Solar cells 91 mm long and 0.18 mm thick lie in a row, 2.8 mm apart, and each cell's back must be joined to the next one's front. Nine conductors at 18.2 mm pitch share the 6.65 A between two cells; design one of them, measured from the middle of the gap. It should collect current over nearly the whole length of both cells without touching either cell's edge, which would short it, and it should shade little of the 182 mm wide front. The clear film over the cells is 0.45 mm thick and must cover it. The module sees -40 to 85 °C outdoors, and 486 million pieces are needed a year.

Each conductor carries 0.74 A, gathered along its length. I choose round copper wire, 0.3 mm thick, dipped in solder on the spool so that it needs no plating after cutting. Nine of them shade 2.7 of 182 mm, or 1.5%, and lose about 8 mW each. The film still covers them by 0.15 mm.

Each leg reaches 89.4 mm from the middle of the gap, so it laps 88 mm of cell and stops 3 mm short of the far edge.

Between the legs the wire steps down 0.48 mm: one cell thickness plus one wire. Two 30 degree bends do this in a run of 1.15 mm, which leaves 0.8 mm to each cell's edge. The bend radius is 0.6 mm on the centre line, two wire diameters, so a wire bender can form it at the speed this count demands.

The part in OpenSCAD (millimetres):

```openscad
// Cell wire.

$fn = 96;

CELL_T = 0.18;
GAP = 2.8;
WIRE_D = 0.3;
WIRE_LAP = 88;
CRANK_ANGLE = 30;  // from one cell's back to the next one's front
CRANK_R = 0.6;
CRANK_SLOPE = (CELL_T + WIRE_D - 2 * CRANK_R * (1 - cos(CRANK_ANGLE))) / sin(CRANK_ANGLE);
CRANK_RUN = 2 * CRANK_R * sin(CRANK_ANGLE) + CRANK_SLOPE * cos(CRANK_ANGLE);
TO_CELL = GAP / 2 + WIRE_LAP;
front_leg = TO_CELL;
bend_steps = 10;

// Centre line as [y, z, downward slope]
back = [-TO_CELL, CELL_T + WIRE_D / 2, 0];
down = [for (i = [0:bend_steps]) let (a = CRANK_ANGLE * i / bend_steps)
    [-CRANK_RUN / 2 + CRANK_R * sin(a), CELL_T + WIRE_D / 2 - CRANK_R + CRANK_R * cos(a), a]];
up = [for (i = [0:bend_steps]) let (a = CRANK_ANGLE * (1 - i / bend_steps))
    [CRANK_RUN / 2 - CRANK_R * sin(a), CRANK_R - WIRE_D / 2 - CRANK_R * cos(a), a]];
front = [front_leg, -WIRE_D / 2, 0];

// Round wire of diameter d along a centre line in the YZ plane
module wire(path, d) {
    n = $fn;
    last = len(path) - 1;
    points = [for (p = path, k = [0:n - 1])
        let (t = 360 * k / n, u = d / 2 * sin(t))
        [d / 2 * cos(t), p[0] + u * sin(p[2]), p[1] + u * cos(p[2])]];
    sides = [for (i = [0:last - 1], k = [0:n - 1], half = [0, 1])
        let (a = i * n + k, b = i * n + (k + 1) % n)
        half == 0 ? [a, b, b + n] : [a, b + n, a + n]];
    start_cap = [for (k = [n - 1:-1:0]) k];
    end_cap = [for (k = [0:n - 1]) last * n + k];
    polyhedron(points, concat([start_cap], sides, [end_cap]), convexity = 4);
}

wire(concat([back], down, up, [front]), WIRE_D);
```
